- Carries a boat's control box (about 2.5 kg) on top and a voltage converter (0.3 kg) hung below.
- Datum: the middle of the box, on the centreline; x aft.
- Box: four rubber mounts with M4 studs at x ±78, y ±58.
- Converter: two M4 screws from below, at x ±42, y 0.
- Aft support: a metal ledge from x 92 to 117, with M4 threads at x 104, y ±91.
- Forward support: a foam step at the same height, from x -133 to -93, in a pocket 180 mm wide.
- Box and shelf go in as one unit through a hatch, and only the aft end can be reached with a key.
- Allow five times the weight for bumps. 120 a year.

Only the aft end can be screwed down, so the front simply lies on the foam step, with 23 mm of overlap. That lets a flat plate do, with no folds.

I cut it from 3.04 mm 5052 aluminium, 232 mm long. It is 160 mm wide in front, which leaves 10 mm on each side in the foam pocket. Over the ledge it widens to 200 mm to reach the screws at ±91.

The free span is 185 mm. Even with all 2.8 kg in the middle and five times the weight, the moment is 137 x 185 / 4 = 6,300 N mm, or 26 MPa on the 160 mm width. A jolt that throws the box upward is worse, since nothing holds the front down and the aft screws carry it alone: 137 x 92 = 12,600 N mm where the plate narrows, or 51 MPa. Strength isn't the limit. The thickness gives a good seat to the pressed-in nuts that hold the converter, so its screws go in from below without a second key.

The mounts' studs and the ledge screws pass through 4.5 mm holes.

The model, in CadQuery:

```python
"""Control shelf. Screwed to the metal ledge; its front lies on the foam.

x counts from the boat's bow, so the middle of the box is at x = 378; z = 0 is the shelf's underside.
"""

import cadquery as cq

SHEET_T = 3.04
CLINCH_HOLE = 5.4
LEDGE_X = 470
LEDGE_Y = 100
CONVERTER_PITCH = 84
SHELF_X, SHELF_Y = (262, 494), 80
SHELF_SCREWS = [(482, y) for y in (-91, 91)]
BOX_X = 378
BOX_FEET = [(x, y) for x in (-58, 58) for y in (-78, 78)]

SHELF_HOLES = [*SHELF_SCREWS, *[(BOX_X - y, x) for x, y in BOX_FEET]]
CONVERTER_NUTS = [(BOX_X + s * CONVERTER_PITCH / 2, 0) for s in (-1, 1)]
SHELF_HALF = [(SHELF_X[0], SHELF_Y), (LEDGE_X, SHELF_Y), (LEDGE_X, LEDGE_Y), (SHELF_X[1], LEDGE_Y)]
SHELF_OUTLINE = SHELF_HALF + [(x, -y) for x, y in SHELF_HALF[::-1]]

shelf = (
    cq.Workplane("XY")
    .polyline(SHELF_OUTLINE)
    .close()
    .extrude(SHEET_T)
    .edges("|Z and (not <X)")
    .fillet(4)
    .edges("|Z and <X")
    .fillet(6)
    .faces(">Z")
    .workplane(origin=(0, 0, 0))
    .pushPoints(SHELF_HOLES)
    .hole(4.5)
    .faces(">Z")
    .workplane(origin=(0, 0, 0))
    .pushPoints(CONVERTER_NUTS)
    .hole(CLINCH_HOLE)
)

result = shelf
```
